The deck closes a water-jet vacuum pump's tank and carries its works. Sizes in mm; z 0 is the hood's bed, x 0, y 0 the tank's centre, y back. The tank's rim, 387x287 outside at its foot, z -14, and 360x260 inside, tops at z -3; hand grips carry both its ends on down to -24, 387.8 across at z -17; water stands at -49. The motor's 98 face rests at (-90, 25, 20) with about 55 N, pump included. The column's head meets it from below: 66 round, four 13 lobes on a 75 circle at 45°, a 92 flange 3 below the face. Hood foot: 234x268 about x -63; side screws at y ±120, z 12. Fill lid: 126x269 about x 121. Grommets, 13: (33, -66), (-21, 64), (33, 45). Check valve screws: (-14, 5), (20, -4). Capacitor, 50x37: about (-141, -48), its screw at (-110, -48). Return hose, 5 bore: (12, 32). Spills mustn't reach the mains under the hood; leaks must drain back without letting vapour up. 5,000 a year.

The deck has to carry 55 N off its centre, keep spills from the mains and return leaks without letting vapour up. Injection moulded PP stands up to water, and one shot gives the ribs, kerb and hose nipple. Walls are about 3 mm. A skirt reaches 14 mm below the rim's top with 0.6 to 0.9 mm of play a side, so weight alone holds the deck down. Six ribs, 28 mm deep, stiffen the floor; four of them frame the motor's pedestal. They are 2.2 mm thick at the root, against a 3 mm floor, to limit sink marks. The pedestal's opening follows the column's head with 0.3 mm of play, so the column can seat on the motor itself. In height the play is 0.2 mm: the room between motor and flange is 3 mm, and the pedestal's roof is 2.8 mm. A 3 mm roof would fill that room, and moulded 0.1 mm too thick it would hold the column off the motor; at 2.8 mm the same error still leaves 0.1 mm. An 8 mm kerb keeps spills out from under the hood. Leaks inside it leave by a drain tube that ends at z -65, 16 mm under water, which shuts vapour off.

CAD program (build123d, mm):

```python
"""Deck."""

import math
from build123d import *

WALL, DRAFT, SEAT_DRAFT = 3, 1, 0.55
TANK_W = 366
TANK_D = 266
DECK_W, DECK_D, DECK_R, SKIRT_H, RECESS, BED_D = 395, 295, 20, 20, 3, 271
PEDESTAL_D, PEDESTAL_H, RIB, RIB_H, RIB_GAP = 104, 20, 2.2, 28, 10
PEDESTAL_ROOF = 2.8  # 0.2 less than the room between the motor and the column's flange
SPRUE_AT, SPRUE_D = (-35, -30), 5  # over a crossing of the ribs
LUG_Y, LUG_Z = 120, 12  # the hood's four side screws
LUG_W, LUG_L, KERB_X, KERB_Y, KERB_H = 6.5, 13, 112.3, 127.3, 8
RETURN, FLOOR_DRAIN, TRAP_BORE, TRAP_L = (12, 32), (-14, 100), 14, 65
GROMMET_HOLE = 13
LID_X = 121
LID_W = 126
LID_R = 12
CROWN_W = 106
CROWN_D = 230
HOOD_X = -63
HOOD_W = 234
HOOD_WALL = 2.8
SIDE_LEAN = 4.2
MOTOR_X = -90
MOTOR_Y = 25
MOTOR_PCD = 75
MOTOR_SPIGOT = 60
SLEEVE_D = 7
PUMP_OUTLET, PUMP_TURN = (115, 43), -20
JET_PITCH = 38
BRANCH_Y = 19
PORT_HEADINGS = (-90, 180)
PORT_REACH = 54
CHECK_PLACES = [(-14, 5), (20, -4)]
SMALL_BARB = (5, 6, 11)
SMALL_BORE = 3
BARB_L = SMALL_BARB[2]
PILOT = 2.7
CLEAR = 4
BOSS_D = 7.5
HOOD_PILOT = 2.2
CAPACITOR_SCREW, CAPACITOR_EAR, STAND_H = (-110, -48), 31, 14
DOWN = (Align.CENTER, Align.CENTER, Align.MAX)


def tan(degrees):
    return math.tan(math.radians(degrees))


def polar(radius, degrees, centre=(0, 0)):
    return centre[0] + radius * math.cos(math.radians(degrees)), centre[1] + radius * math.sin(math.radians(degrees))


def leaning(heading, distance, lean):
    """The outer face of a wall that looks toward heading and leans inward; its y runs up the slope."""
    return Plane(origin=(*polar(distance, heading), 0), x_dir=(*polar(1, heading + 90), 0), z_dir=(*polar(1, heading), tan(lean)))


LEFT, RIGHT = leaning(180, HOOD_W / 2, SIDE_LEAN), leaning(0, HOOD_W / 2, SIDE_LEAN)
LUGS = GridLocations(HOOD_W - 2 * HOOD_WALL - LUG_L, 2 * LUG_Y, 2, 2).locations
HOOD_SCREWS = [side.location * Pos(y, LUG_Z) for side in (LEFT, RIGHT) for y in (-LUG_Y, LUG_Y)]
MOTOR_BOLTS = [polar(MOTOR_PCD / 2, 45 + 90 * k) for k in range(4)]
PIPE_X, PIPE_Y = polar(math.hypot(*PUMP_OUTLET), math.degrees(math.atan2(PUMP_OUTLET[1], PUMP_OUTLET[0])) + PUMP_TURN, (MOTOR_X, MOTOR_Y))
EJECTORS = [(PIPE_X, PIPE_Y - JET_PITCH), (PIPE_X, PIPE_Y + JET_PITCH)]
GROMMETS = [*[polar(PORT_REACH, heading, jet) for jet, heading in zip(EJECTORS, PORT_HEADINGS)], (PIPE_X, PIPE_Y + BRANCH_Y)]


def turned(points):
    """A round body from its outline (radius, z), closed along the axis."""
    with BuildPart() as body:
        with BuildSketch(Plane.XZ):
            with BuildLine():
                Polyline((0, points[0][1]), *points, (0, points[-1][1]), close=True)
            make_face()
        revolve(axis=Axis.Z)
    return body.part


def tapered(width, depth, radius, z0, z1, lean, edge=0):
    """A rounded block that leans inward from z0 to z1, where its edge is rounded."""
    less = 2 * abs(z1 - z0) * tan(lean)
    with BuildPart() as block:
        for z, d in ((z0, 0), (z1, less)):
            with BuildSketch(Plane.XY.offset(z)):
                RectangleRounded(width - d, depth - d, radius)
        loft(ruled=True)
        if edge:
            fillet(block.edges().group_by(Axis.Z)[-1 if z1 > z0 else 0], edge)
    return block.part


def peg(d, z0, z1, lean=DRAFT):
    """A boss or cored hole that narrows from z0 to z1."""
    return turned([(d / 2, z0), (d / 2 - abs(z1 - z0) * tan(lean), z1)])


def rib(a, b, z0, z1, width=RIB):
    """A drafted rib from a to b, with its root at z0."""
    with BuildPart() as wall:
        with BuildSketch(Plane.XY.offset(z0)):
            with Locations(Location(((a[0] + b[0]) / 2, (a[1] + b[1]) / 2), math.degrees(math.atan2(b[1] - a[1], b[0] - a[0])))):
                Rectangle(math.dist(a, b), width)
        extrude(amount=z1 - z0, taper=0.7)
    return wall.part


def lug():
    """Takes one of the hood's screws; its ends lean like the hood's sides."""
    high = LUG_Z + LUG_W / 2
    with BuildPart() as block:
        with BuildSketch():
            Rectangle(LUG_L, LUG_W + 0.4)
        with BuildSketch(Plane.XY.offset(high)):
            Rectangle(LUG_L - 2 * high * tan(SIDE_LEAN), LUG_W - 0.2)
        loft(ruled=True)
    return block.part


def lug_room(grow=0):
    with BuildPart() as room:  # cored from below
        for z, length, width in ((-WALL, LUG_L - 5, LUG_W - 3.3), (LUG_Z + 1.8 + grow, 2, LUG_W - 4)):
            with BuildSketch(Plane.XY.offset(z)):
                Rectangle(length + grow, width + grow)
        loft(ruled=True)
    return room.part


def column_head(play=0):
    """Plan of the column's head, which stands through the deck's pedestal and keys in it."""
    with BuildSketch() as plan:
        Circle(MOTOR_SPIGOT / 2 + WALL + play)
        with Locations(*MOTOR_BOLTS):
            Circle(SLEEVE_D / 2 + WALL + play)
    return plan.sketch


def recesses(high, grow=0):
    """Where hood and lid stand."""
    with BuildPart() as beds:
        with BuildSketch():
            for x, width, radius in ((HOOD_X - 1, HOOD_W + 3, 2), (LID_X, LID_W + 2, LID_R + 1)):
                with Locations((x, 0)):
                    RectangleRounded(width + 2 * grow, BED_D + 2 * grow, radius + grow)
        extrude(amount=high)
    return beds.part


drilled = True

skirt, right, ring = RECESS - SKIRT_H, HOOD_X + HOOD_W / 2, PEDESTAL_D / 2 + 3
with BuildPart() as deck:
    add(tapered(DECK_W, DECK_D, DECK_R, skirt, RECESS, 1.5, 3))
    add(tapered(DECK_W - 2 * WALL, DECK_D - 2 * WALL, DECK_R - WALL, skirt, RECESS - WALL, 1.5), mode=Mode.SUBTRACT)
    add(recesses(-WALL, RIB))  # their floor rests on the tank's rim
    add(recesses(RECESS), mode=Mode.SUBTRACT)
    with Locations((HOOD_X, 0)):  # a kerb keeps spills from running in under the hood, and backs its panels
        add(tapered(2 * KERB_X + RIB, 2 * KERB_Y + RIB, RIB + 1, 0, KERB_H, DRAFT))
        add(tapered(2 * KERB_X - RIB, 2 * KERB_Y - RIB, 1, KERB_H, 0, DRAFT), mode=Mode.SUBTRACT)
    with Locations((MOTOR_X, MOTOR_Y)):  # the motor's pedestal
        add(peg(PEDESTAL_D, -WALL, PEDESTAL_H, 2))
        add(peg(PEDESTAL_D - 2 * WALL, -WALL, PEDESTAL_H - PEDESTAL_ROOF, 2), mode=Mode.SUBTRACT)
    with Locations(SPRUE_AT):  # the sprue's stub stands clear of the motor's seat
        add(peg(SPRUE_D, 0, PEDESTAL_H))
    with BuildSketch(Plane.XY.offset(PEDESTAL_H)):
        with Locations((MOTOR_X, MOTOR_Y)):
            add(column_head(0.3))
    extrude(amount=-WALL, mode=Mode.SUBTRACT)
    lines = [((x, RIB_GAP - TANK_D / 2), (x, TANK_D / 2 - RIB_GAP)) for x in (MOTOR_X - ring, MOTOR_X + ring, right)]
    lines += [((RIB_GAP - TANK_W / 2, y), (end, y)) for y, end in ((-90, right), (MOTOR_Y - ring, right), (MOTOR_Y + ring, MOTOR_X + ring))]
    add([rib(a, b, -WALL, -WALL - RIB_H) for a, b in lines])  # carry the motor to the tank's rim
    with Locations((HOOD_X, 0)), Locations(*LUGS):
        add(lug())
        add(lug_room(), mode=Mode.SUBTRACT)
    with Locations(CAPACITOR_SCREW):  # the capacitor lies on a boss and two ribs, higher than the kerb
        add(peg(BOSS_D, 0, STAND_H))
        add(peg(PILOT + 0.1, STAND_H, 1, SEAT_DRAFT), mode=Mode.SUBTRACT)
        add([rib((x - CAPACITOR_EAR, -15), (x - CAPACITOR_EAR, 15), 0, STAND_H) for x in (-15, 15)])
    with Locations(FLOOR_DRAIN):  # drains the hood's floor; it ends under water, so that no vapour comes up
        add(peg(TRAP_BORE + 2 * RIB, -WALL, -TRAP_L))
        add(peg(TRAP_BORE, 0, -TRAP_L), mode=Mode.SUBTRACT)
    with BuildSketch(Plane.XY.offset(-WALL)):
        with Locations((LID_X, 0)):
            RectangleRounded(CROWN_W, CROWN_D + 10, 8)  # fill opening
        for places, d in ((GROMMETS, GROMMET_HOLE), (CHECK_PLACES, CLEAR)):
            with Locations(*places):
                Circle(d / 2)
    extrude(amount=WALL, mode=Mode.SUBTRACT)
    with Locations(RETURN):  # nipple for the cooling water's way back
        add(turned([(2.8, 0), (2.7, BARB_L - 4), (2.9, BARB_L - 3), (2.5, BARB_L)]))
        add(peg(SMALL_BORE + 0.5, -WALL, BARB_L), mode=Mode.SUBTRACT)
    if drilled:
        with Locations(*[Pos(HOOD_X, 0) * at for at in HOOD_SCREWS]):
            Cylinder(HOOD_PILOT / 2, LUG_L + 5, align=DOWN, mode=Mode.SUBTRACT)

result = deck.part
```
